- Turns the rotation of a screw into the push on one gripper finger. 1,500 a year.
- Datum: the screw's axis, and the plane in which the finger is pushed; outward is positive; mm.
- Screw: hard-chromed, trapezoidal 12 x 2.5, left-hand, 30° flanks, root 9.2.
- Two tongues hang from the finger, one on each side of the axis. Their inner faces are 8 from it. Each pushes through a pad 8.92 wide along the axis and 4 high, level with the screw.
- The tongues must also keep the nut from turning, yet let it follow the screw's run-out.
- Room: a 23 bore; 8.2 outward and 22 inward from the datum.
- Loads: 180 N along the axis either way, 0.22 N m about it. Greased, indoors.

Run-out decides the shape: the nut must float between the tongues, so nothing is screwed to it. It is a 22 mm cylinder, with 0.5 mm of air round it in the 23 mm bore and a cross slot on each side.

The slots are 9 mm wide, 0.08 more than the pads. Their floors are flats 7.6 mm from the axis, 0.4 clear of the tongues. The nut can shift sideways by that much, and turns only about 3 degrees before a flat meets a tongue.

There is more room inward, so the nut runs 17 mm that way and 7 outward. That leaves about eight full turns of thread, and 180 N presses them with only 0.5 MPa. Both mouths are countersunk past the thread's root, so the thread starts blunt.

It is turned and milled from 420 stainless, hardened, and plated with nickel that carries PTFE, against friction and galling.

CAD program (build123d, mm):

```python
"""Slide nut L."""

import math
from build123d import *

LOW = (Align.CENTER, Align.CENTER, Align.MIN)
LEAD = 2.5
THREAD_ANGLE = 30
NUT_GROOVE = 0.85
NUT_D, NUT_INNER, NUT_OUTER = 22, 17, 7  # lengths to either side of its slot
NUT_BORE, NUT_ROOT, NUT_SLOT, NUT_FLAT = 9.5, 12.3, 9, 7.6  # the flats keep the nut from turning, 0.4 clear of the tongues
NUT_EDGE, NUT_MOUTH = 0.5, 12.6  # countersunk past the root, so that the thread starts blunt


def thread_turn(root_d, open_d, root_width, left):
    """One turn of a trapezoidal groove about Z, starting at +X and z = 0."""
    mouth = root_width + abs(open_d - root_d) * math.tan(math.radians(THREAD_ANGLE / 2))
    corners = [(root_d / 2, 0, -root_width / 2), (open_d / 2, 0, -mouth / 2), (open_d / 2, 0, mouth / 2), (root_d / 2, 0, root_width / 2)]
    path = Edge.make_helix(LEAD, LEAD, root_d / 2, lefthand=left)
    return Solid.sweep(Face(Wire.make_polygon(corners)), path, is_frenet=True)


left = True

groove = thread_turn(NUT_ROOT, NUT_BORE - 0.4, NUT_GROOVE, left)
with BuildPart() as nut:
    with Locations((0, 0, -NUT_INNER)):
        Cylinder(NUT_D / 2, NUT_INNER + NUT_OUTER, align=LOW)
    chamfer(nut.edges().filter_by(GeomType.CIRCLE), NUT_EDGE)
    with Locations((0, 0, NUT_OUTER), Plane((0, 0, -NUT_INNER), z_dir=(0, 0, -1))):
        CounterSinkHole(NUT_BORE / 2, NUT_MOUTH / 2, counter_sink_angle=90)
    with PolarLocations(NUT_FLAT, 2):
        Box(NUT_D, NUT_D, NUT_SLOT, align=(Align.MIN, Align.CENTER, Align.CENTER), mode=Mode.SUBTRACT)
    for k in range(-math.ceil(NUT_INNER / LEAD) - 1, math.ceil(NUT_OUTER / LEAD)):
        add(Pos(0, 0, (k + 0.5) * LEAD) * groove, mode=Mode.SUBTRACT, clean=False)

result = nut.part
```
